For a quadcopter motor that turns at 21,000 rpm we need the shaft that carries rotor and propeller. Crashes hit the propeller sideways, and the rotor must come out by hand for cleaning.

Heights are from the lower face of the lower bearing.
- Two ball bearings, 4 mm bore: 0 to 4 mm and 15 to 19 mm.
- A shim and a soft preload ring fill 19 to 20.6 mm and push up against the shaft.
- Aluminium rotor hub: bore 5.20 mm H6, from 21.5 to 25.5 mm, fixed for good. The propeller nut's pull must not draw the shaft out of it.
- Propeller: bore 5.1 mm, 6.6 mm thick under its M5 nut, which is 7 mm high.
- Thrust of 21 N pulls the shaft up; the lower bearing's inner ring must hold it, by something removable from below.
- 8,000 a year.

Sideways blows would bend a soft shaft of 4 mm, so I use 420 stainless steel, turned, hardened and then ground on its fits.

The journal is 3.99 mm, a sliding fit in both bearings, so the rotor draws out by hand. At 20.6 mm an 8 mm flange begins, 0.9 mm thick. Its lower face bears on the preload ring. Its upper face sits against the hub, so tightening the propeller nut pulls the flange into the hub and not the shaft out of it. Above it the seat is 5.23 mm, about 0.03 mm larger than the bore, for a press fit.

The M5 thread ends at 41 mm. The nut's top is at 25.5 + 6.6 + 7 = 39.1 mm, so it engages fully.

The lower end has an M2.5 thread, 6 mm deep, for a screw and washer under the bearing. It leaves 0.75 mm of wall, and 21 N puts only about 6 MPa on such a screw. The top has a 2 mm blind hole, 8 mm deep.

The part in build123d (millimetres):

```python
"""Motor shaft, upright. z = 0 is 0.5 mm below the lower face of the lower bearing."""

from build123d import *

UP = (Align.CENTER, Align.CENTER, Align.MIN)
DOWN = (Align.CENTER, Align.CENTER, Align.MAX)
TUBE_TOP = 19.5
BEARING_BORE = 4
BEARING_LOW = 0.5
LEAD_IN = 0.3
BELL_ROOF = 22
SEAT_Z = 26
SHAFT_TOP, SHAFT_SEAT, SHAFT_PRESS, STUD_D = 41.5, 5.2, 0.03, 5  # M5 propeller shaft
SHIM_T = 0.5
O_RING_GAP = 1.1
FLANGE_D, FLANGE_Z, SHAFT_END = 8, TUBE_TOP + SHIM_T + O_RING_GAP, BEARING_LOW  # the flange takes the pull of the propeller nut
JOURNAL_D, PRESS_D = BEARING_BORE - 0.01, SHAFT_SEAT + SHAFT_PRESS  # the journal slides in the bearings, so that the rotor goes in and out by hand
SHAFT_BELOW = [(JOURNAL_D - 0.4, SHAFT_END), (JOURNAL_D, SHAFT_END + LEAD_IN), (JOURNAL_D, FLANGE_Z), (FLANGE_D, FLANGE_Z)]  # diameter, z
SHAFT_ABOVE = [(STUD_D - 1, SHAFT_TOP), (STUD_D, SHAFT_TOP - 0.5), (STUD_D, SEAT_Z - 0.1), (PRESS_D, SEAT_Z - 0.5), (PRESS_D, BELL_ROOF), (FLANGE_D, BELL_ROOF)]
SHAFT_HOLLOW, END_SCREW_D, END_SCREW_TAP = (2, 8), 2.5, 6

with BuildPart() as shaft:
    with BuildSketch(Plane.XZ):
        Polygon((0, SHAFT_END), *[(d / 2, z) for d, z in SHAFT_BELOW + SHAFT_ABOVE[::-1]], (0, SHAFT_TOP), align=None)
    revolve(axis=Axis.Z)
    with Locations((0, 0, SHAFT_TOP)):
        Cylinder(SHAFT_HOLLOW[0] / 2, SHAFT_HOLLOW[1], align=DOWN, mode=Mode.SUBTRACT)
    with Locations((0, 0, SHAFT_END)):
        Cylinder(END_SCREW_D / 2, END_SCREW_TAP, align=UP, mode=Mode.SUBTRACT)  # M2.5
        Cylinder(2.05 / 2, END_SCREW_TAP + 1.5, align=UP, mode=Mode.SUBTRACT)

result = shaft.part
```
